- Vacuum connection of a rotary vane pump, between the user's hose and the pump housing. It can be unscrewed with a spanner.
- Upper end: KF 25 flange to ISO 2861, Ø40 mm, with a centring recess Ø26.2 mm, an edge 3 mm thick and a back sloped at 15° for the clamping ring.
- Lower end: G1 thread in the housing's flat top, 22.5 mm deep. Round its mouth is a seat Ø40 mm and 2 mm deep, with an O-ring of 33.5 × 2.5 mm. The gas way below is Ø24 mm.
- Datum: the housing's top. The pump's height limit leaves 65 mm above it.
- Inside: air and water vapour, down to below 0.005 mbar. Outside: the atmosphere, which presses the O-ring inward.
- 3,000 a year are needed.

Every surface is round apart from the spanner flats, and the flange's seal face must stay smooth under water vapour. The adaptor is therefore turned from 304 stainless bar and passivated, with no coating to wear off.

Below its recess the bore is 24 mm, as wide as the gas way below, so it adds no narrow place.

A 44 mm collar covers the Ø40 mm O-ring seat and lands on the housing, so the 2.5 mm cord is squeezed to 2 mm, or 20%. The 34 mm flats start 1.5 mm up: cut to the bottom, they would open the seat.

The atmosphere pushes the O-ring toward the thread. A plain shoulder, 1.6 mm long and of the thread's full diameter, stands behind it. Below the shoulder a relief groove lets the threading tool run out.

The total height above the housing is 21.5 mm. Between collar and flange this leaves 7 mm of 30 mm neck, where the clamping ring can close.

CAD program (FreeCAD, mm):

```python
"""Inlet adaptor."""

from math import radians, tan
import FreeCAD as App
import Part
from FreeCAD import Vector

G1 = (33.25, 2.309, 30.75)
THROAT_D = 24
KF_D, KF_RECESS_D, KF_RECESS_L, KF_EDGE, KF_BACK = 40, 26.2, 2.5, 3, 15
INLET_H, INLET_NECK_D, COLLAR_D, COLLAR_H, COLLAR_AF, COLLAR_LIP, INLET_SHANK = 21.5, 30, 44, 10, 34, 1.5, 15
INLET_RELIEF = (-5.2, -1.6)  # above it a shoulder backs the O-ring against the vacuum


def turned(profile):
    """Revolves corners (diameter, z) about Z."""
    points = [Vector(d / 2, 0, z) for d, z in profile]
    face = Part.Face(Part.makePolygon(points + points[:1]))
    return face.revolve(Vector(0, 0, 0), Vector(0, 0, 1), 360)


def flats(across, z0, z1):
    width = 40 - across / 2
    return [Part.makeBox(width, 60, z1 - z0, Vector(x, -30, z0)) for x in (-40, across / 2)]


def inlet_profile():
    """The outside, from the lower end up."""
    d, (r0, r1), back = G1[0], INLET_RELIEF, (KF_D - INLET_NECK_D) / 2 * tan(radians(KF_BACK))
    return [(d - 3.2, -INLET_SHANK), (d, 1.6 - INLET_SHANK), (d, r0), (d - 3.2, r0), (d - 3.2, r1), (d, r1), (d, 0), (COLLAR_D, 0), (COLLAR_D, COLLAR_H), (INLET_NECK_D, COLLAR_H),
            (INLET_NECK_D, INLET_H - KF_EDGE - back), (KF_D, INLET_H - KF_EDGE), (KF_D, INLET_H)]


adaptor = turned([(THROAT_D, -INLET_SHANK), *inlet_profile(), (KF_RECESS_D, INLET_H), (KF_RECESS_D, INLET_H - KF_RECESS_L), (THROAT_D, INLET_H - KF_RECESS_L)])
adaptor = adaptor.cut(flats(COLLAR_AF, COLLAR_LIP, COLLAR_H))

result = adaptor
Part.show(result)
```
